Behind each smoked eye of a toy puppy, one 3 mm LED has to light the whole lens evenly instead of showing as a dot. This piece holds the LED on the eye's axis and spreads its light. From the plane on which the lens rests, the face has a conical seat: 18.6 mm across at that plane, narrowing at 45° to 16.2 mm at 1.2 mm depth, and open behind. The lens's foot covers everything outside 17.0 mm. The LED is 5.2 mm long with a 3.8 mm collar, 1 mm thick, at its base, and comes in from behind; the head has room for 12 mm of depth. The only load is the LED's two thin wires, plus falls. At two a toy the need is 400,000 a year.

A white cone spreads the light that reaches it: ABS in plain white scatters light well enough that no plating or paint is needed.

The cone opens at 45°, the same angle as the seat, so it centres itself there and cannot fall through. It is 17.7 mm across at the front, ends level with the lens's plane and has a clear mouth of 15.7 mm, nearly the whole lens. The wall is 1.0 mm.

At 7.8 mm depth the cone ends in a small sleeve, 3.06 mm inside with a 1.1 mm wall. The LED slides in from behind until its collar meets the sleeve's end, which puts its tip about 3.6 mm behind the lens's plane and always on the axis. Cement holds both.

A bare LED behind a clear lens would show as a dot. Seen from the LED's tip, the edge of the mouth lies 65° off the axis (7.8 mm out, 3.6 mm ahead), and a usual 3 mm LED sends most of its light within about 30°, so most of it would pass the cone by, with the tip in plain view. The front 1.5 mm of the LED, its dome, therefore gets a coat of opaque white, which leaves 1.2 mm of bare side to shine on the cone. The lens's designer is asked to frost the lens's back over its clear 17.0 mm. The coat is dabbed on through the mouth, once the LED is cemented in and before the lens goes on: the sleeve leaves only 0.03 mm around the LED, and would scrape it off on the way in. Whoever plans the face's assembly is asked to put the LED in before the lens. How even the glow then is must be seen on a sample.

The shape is round and tapers one way, so the tool opens straight. The gate is a pin gate on the back of the cone, 4 mm from the axis: away from the reflecting face, and clear of the sleeve's end, where its stub would tilt the LED's collar.

The part in CadQuery (millimetres):

```python
"""Light cup. A white reflector on the eye's axis: it holds the lamp well back, and scatters forward the light that leaves the lamp's side.
The lamp's dome is coated opaque white through the mouth, before the lens goes on."""

import math
import cadquery as cq

RIB = 1.1
CUP_D = 18.6
CUP_L = 7.8
CUP_WALL = 1.0
LAMP_D = 3.0


def cos(degrees):
    return math.cos(math.radians(degrees))


rim, bore, wall = CUP_D / 2 - 0.05, LAMP_D / 2 + 0.03, CUP_WALL / cos(45)
cup = (
    cq.Workplane("XZ")
    .polyline([
        (rim - wall, 0),
        (rim - 0.4, 0),
        (rim - 0.4, -0.4),
        (bore + RIB, bore + RIB - rim),
        (bore + RIB, -CUP_L),
        (bore, -CUP_L),
        (bore, bore + wall - rim),
    ])
    .close()
    .revolve(360, (0, 0, 0), (0, 1, 0))
)

result = cup
```
